When a plane's stabiliser is glued on top of its fin, it must sit square without a jig. This small part locates it. Take the joint face as height zero.

- Below the joint, in the fin's top: a 2 mm plate with a slot 28.2 × 2.2 mm, long side fore and aft, and foam under it. The foam has a pocket for the key, 28.4 × 2.2 mm, which ends 9.2 mm below the joint.
- Above the joint, in the stabiliser: a 2 mm plate with a slot 20.2 × 2.2 mm over the same centre. Nothing may stand above that plate.
- A servo case begins 16.5 mm below the joint.
- The stabiliser's tips, 160 mm out, should be within 3 mm of square, fore and aft.
- The glued plates carry the air load; this part carries only handling loads while the glue sets.
- 4,000 a year.

Two slots of different length suggest a stepped key, and 2 mm plywood cut by laser fits both with 0.2 mm of play.

The lower body is 28 mm long and the tab above it 20 mm. That leaves a 4 mm shoulder at each end, which stops the key at the joint face. The tab is 2 mm high, so it ends flush with the stabiliser's plate.

Play lets the key turn by 0.2 / 28 in the fin and the stabiliser by 0.2 / 20 on the key. At 160 mm that adds up to 1.1 + 1.6 = 2.7 mm, inside the 3 mm allowed, but only if the plywood is a full 2 mm thick. A sheet 0.1 mm thin makes the play 0.3 mm and the error 4.1 mm, which is too much. So each batch of plywood must be measured, and both slots cut 0.1 mm wider than its thickness instead of 2.2 mm. That gives 1.4 mm at the tips, and 2.7 mm where the sheet runs another 0.1 mm thin.

The body reaches 9 mm down, so 7 mm stand in the foam under the fin's plate and keep the key upright, with 7.5 mm left above the servo. Its lower corners are bevelled 2 mm to lead it in.

CAD program (CadQuery, mm):

```python
"""Stabiliser key, drawn lying flat: x runs fore and aft, y is the height over the joint face, z the thickness."""

import cadquery as cq

PLY = 2
LEAD_IN = 0.4  # the chamfer on tabs, pins and nuts
KEY_L = 28
KEY_TAB = 20
KEY_DEEP = 9

half = [(KEY_L / 2, 0), (KEY_L / 2, 2 - KEY_DEEP), (KEY_L / 2 - 2, -KEY_DEEP)]

body = cq.Workplane("XY").polyline(half + [(-x, y) for x, y in half[::-1]]).close().extrude(PLY)

tab = (
    cq.Workplane("XY")
    .box(KEY_TAB, PLY, PLY, centered=(True, False, False))
    .edges("|Z and >Y")
    .chamfer(LEAD_IN)
)

result = body.union(tab)
```
